This guide leads two opening and two closing lines along the first link of a finger in a powered glove; one design serves index and middle finger, 300 a year. Taking the finger's middle joint as datum, it sits on a soft sleeve 24 mm across, and the opening strands pass 8.1 mm to each side and 11.5 mm above the axis, both at the joint and 41.5 mm behind it, where stops on the hand must meet the guide when the knuckle is 15° back; at the joint itself the next guide must meet it when the finger is straight. The closing strands come up from the palm and go on to mouths 8 mm ahead, 6 mm below and 11 mm to each side, with a lever of 6 to 10 mm at the joint. Each opening strand pulls with up to 28 N and a closing one with up to 37 N, the gripping side and the web from 30 mm behind the joint stay free, and skin must show on the back.

Four line holes on a curved shell, two of them slanting, suit powder printing, and PA12 is tough enough for arms that flex. Standing on its axis, the bore prints round.

The shell is 1.6 mm thick on a 24 mm bore and open below, so the sleeve meets what is gripped. Two 3.5 mm rails on the back carry the opening strands, and their end faces are the stops, in line with the pull. Two side arms carry the closing strands. Their guides end 9 mm behind the joint and 7 mm below its axis, which gives a lever of about 6.5 mm on a straight finger. The arms widen from 11 mm at the guides to 21 mm at their roots.

A 12.6 mm slot between the rails shows the skin, and its 5 mm corners spread the load into the shell. Further windows suit both fingers. The line holes are 1.7 mm wide for ceramic eyelets; the two long ones have slits that let the powder out. Holes of 1.2 mm take the stitches.

The part in CadQuery (millimetres):

```python
"""Finger first ring. The origin lies 43 behind the finger's middle joint, which is in the index finger's knuckle;
x runs to the fingertip, y along the joint's axis, and z out of the finger's back."""

import math
import cadquery as cq

LINK, BORE, STOP = 43, 11, -15  # length to the middle joint, bore, and how far the knuckle bends back
CLOTH = 1  # sleeves are cloth-backed neoprene with the rubber skin outside; each fits into the one behind it
WINDOW_L, WINDOW_W = 4.6, 12  # lens in the back of a straight joint
WINDOWS = [(30, 3, 5, 72), (LINK, WINDOW_L, WINDOW_W, 0), (30, 2.5, 12, 0)]  # x, length, width, angle from the back
RING_WALL, RING_BACK, RING_GAP, CORNER_R = 1.6, 48, 0.6, 1  # wall, degrees each side of the back, play at a joint, corner radius
ARM_FLARE = 0.35  # a ring's arms widen to their roots by this share of the way to its ends; in a hard grip they also lean on the finger's sides
RING_SLOT = (23, 12.6, 5)  # between its rails the first ring starts only here, and blends into them: length, width, corner radius
RAIL_R, RAIL_OUT, RAIL_ANGLE, RAIL_FOOT = 1.75, 2.1, 35, 3
GUIDE = ((23, 45), (9, 30))
GUIDE_OUT = 1.9
LINE_D = 0.6
LINER_L = 3
LINER_SEAT = 1.7
STITCH_D = 1.2
STITCH_REACH = 5
RING_STITCHES = [(25.5, 12), (34.5, 14), (38, 14), (22.5, 78), (26, 78), (26.5, 100), (30, 100)]


def barrel(r):
    """A long cylinder about x, with its seam below."""
    return cq.Workplane(cq.Plane((-60, 0, 0), (0, 0, -1), (1, 0, 0))).circle(r).extrude(120)


def around(x, r, angle):
    """A place on a link, at an angle from its back toward +y."""
    return cq.Vector(x, r * math.sin(math.radians(angle)), r * math.cos(math.radians(angle)))


def across(place):
    """A plane across a link through a place on it, with its x pointing outward."""
    return cq.Plane(place, cq.Vector(0, place.y, place.z), cq.Vector(1, 0, 0))


def outward(x, r, angle):
    """A workplane facing out of a link, with its x along the link."""
    return cq.Workplane(cq.Plane(around(x, r, angle), cq.Vector(1, 0, 0), around(0, 1, angle)))


def rail_ends(side):
    """Rear and front face of a rail."""
    r = BORE + CLOTH + RAIL_OUT
    tilt = cq.Location((0, 0, 0), (0, 1, 0), -STOP / 2)
    rear = cq.Plane(tilt * cq.Location(across(around(0, r, side * RAIL_ANGLE))))
    return rear, across(around(LINK, r, side * RAIL_ANGLE))


def guide_ends(side):
    """Rear and front face of a flexor's guide."""
    (rear, low), (front, high) = GUIDE
    r = BORE + CLOTH + GUIDE_OUT
    return across(around(rear, r, side * (90 + low))), across(around(LINK - front, r, side * (90 + high)))


def rail(rear, front):
    """A rib between two faces, round on top."""
    sections = [
        cq.Workplane(face).center(-RAIL_FOOT / 2, 0).slot2D(RAIL_FOOT + 2 * RAIL_R, 2 * RAIL_R).val()
        for face in (rear, front)
    ]
    return cq.Workplane(obj=cq.Solid.makeLoft(sections, True))


def rail_way(rear, front):
    """The line's hole through a rib. A slit between the liners lets the powder out."""
    run = front.origin - rear.origin
    along = cq.Plane(rear.origin - run.normalized(), run.cross(rear.xDir + front.xDir), run)
    way = cq.Workplane(along).circle(LINER_SEAT / 2).extrude(run.Length + 2)
    if run.Length > 4 * LINER_L:
        slit = (
            cq.Workplane(along)
            .workplane(offset=LINER_L + 2)
            .center(0, -RAIL_R)
            .rect(LINE_D + 0.4, 2 * RAIL_R)
            .extrude(run.Length - 2 * LINER_L - 2)
        )
        way = way.union(slit)
    return way


def lens(x, length, width, angle, r):
    """A cutter for an oval opening in cloth that is rolled about x; its wall is square to the cloth."""
    return (
        outward(x, 0.5 * r, angle)
        .ellipse(length / 2, 0.5 * width / 2)
        .workplane(offset=r)
        .ellipse(length / 2, 1.5 * width / 2)
        .loft()
    )


r = BORE + CLOTH
# The corners of the ring's arm, from its front edge round the guide to its rear edge
rear, front = ((end.origin.x, end.origin.z - 1) for end in guide_ends(1))
start, end = (face.origin.x + way * RING_GAP for face, way in zip(rail_ends(1), (1, -1)))
low = r * math.cos(math.radians(RING_BACK))
outline = [
    (start, low),
    (start, r + 3),
    (end, r + 3),
    (end, low),
    (front[0] + ARM_FLARE * (end - front[0]), low),
    front,
    rear,
    (rear[0] + ARM_FLARE * (start - rear[0]), low),
]

ring = (
    cq.Workplane("XZ", origin=(0, 20, 0))
    .polyline(outline)
    .close()
    .extrude(40)
    .edges("|Y")
    .fillet(CORNER_R)
    .intersect(barrel(r + RING_WALL))
)

for window in WINDOWS:
    ring = ring.cut(lens(*window, BORE))
length, width, corner = RING_SLOT
slot = cq.Workplane("XY").box(2 * length, width, 2 * r, centered=(True, True, False)).edges("|Z").fillet(corner)
ring = ring.cut(slot)

ribs = [ends(side) for ends in (rail_ends, guide_ends) for side in (-1, 1)]
for ends in ribs:
    ring = ring.union(rail(*ends))
for ends in ribs:
    ring = ring.cut(rail_way(*ends))
ring = ring.cut(barrel(r))

# Stitch holes on both sides
for x, angle in RING_STITCHES:
    for side in (-1, 1):
        ring = ring.cut(outward(x, r - STITCH_REACH, side * angle).circle(STITCH_D / 2).extrude(2 * STITCH_REACH))

result = ring
```
